Short tools lie side by side on one pivot of a pocket tool, pressed together by a spring washer, and when one is swung out its neighbour must not be dragged along. One of these parts goes beside each tool, against the next one or the bay's wall, on a 4.97 mm barrel; a fixed pin, 2.5 mm across, runs through the bay parallel to the barrel with its centre 6.45 mm to one side of the barrel's axis and 4 mm above it. The stack leaves 0.46 mm for it, a turning tool drags on it with about 60 N mm, it works in an oil film with some damp, and five per tool make 250,000 a year.

A plain washer would turn with one tool and pull the next. This one has a tab that forks round the fixed pin, so it can't turn.

The ring is 9 mm across with a 5.2 mm bore, free on the barrel. The tab is 3.8 mm wide and points at the pin, whose centre is √(6.45² + 4²) = 7.6 mm away. A slot 2.6 mm wide leaves 0.05 mm on each side of the pin. It is open at the end, and the prongs stop 8.2 mm from the barrel's axis, just past the pin's centre. The drag puts only 60 / 7.6 = 8 N on a prong.

Each prong is 0.6 mm wide, 1.3 times the 0.46 mm sheet, which still blanks cleanly. At this number the part is pierced and blanked from 304 strip, with no further forming.

CAD program (FreeCAD, mm):

```python
"""Tab washer."""

import math
import FreeCAD as App
import Part
from FreeCAD import Vector

TAB_T = 0.46
WASHER_D = 9
WASHER_BORE = 5.2
PIN_D = 2.5
PIN = (6.45, 4)
WASHER_TAB = (8.2, 3.8)

toward_pin = math.degrees(math.atan2(PIN[1], -PIN[0]))

tab = Part.makeBox(*WASHER_TAB, TAB_T, Vector(0, -WASHER_TAB[1] / 2, 0))
tab = tab.makeFillet(0.25, [e for e in tab.Edges if e.BoundBox.ZLength > TAB_T / 2])

bore = Part.makeCylinder(WASHER_BORE / 2, TAB_T)

pin_x = math.hypot(*PIN)
slot_w = PIN_D + 0.1
pin_slot = Part.makeCylinder(slot_w / 2, TAB_T, Vector(pin_x, 0, 0)).fuse(
    Part.makeBox(2, slot_w, TAB_T, Vector(pin_x, -slot_w / 2, 0))
)

washer = Part.makeCylinder(WASHER_D / 2, TAB_T).fuse(tab).cut(bore).cut(pin_slot)

result = washer.removeSplitter()
result.rotate(Vector(0, 0, 0), Vector(0, 0, 1), toward_pin)
Part.show(result)
```
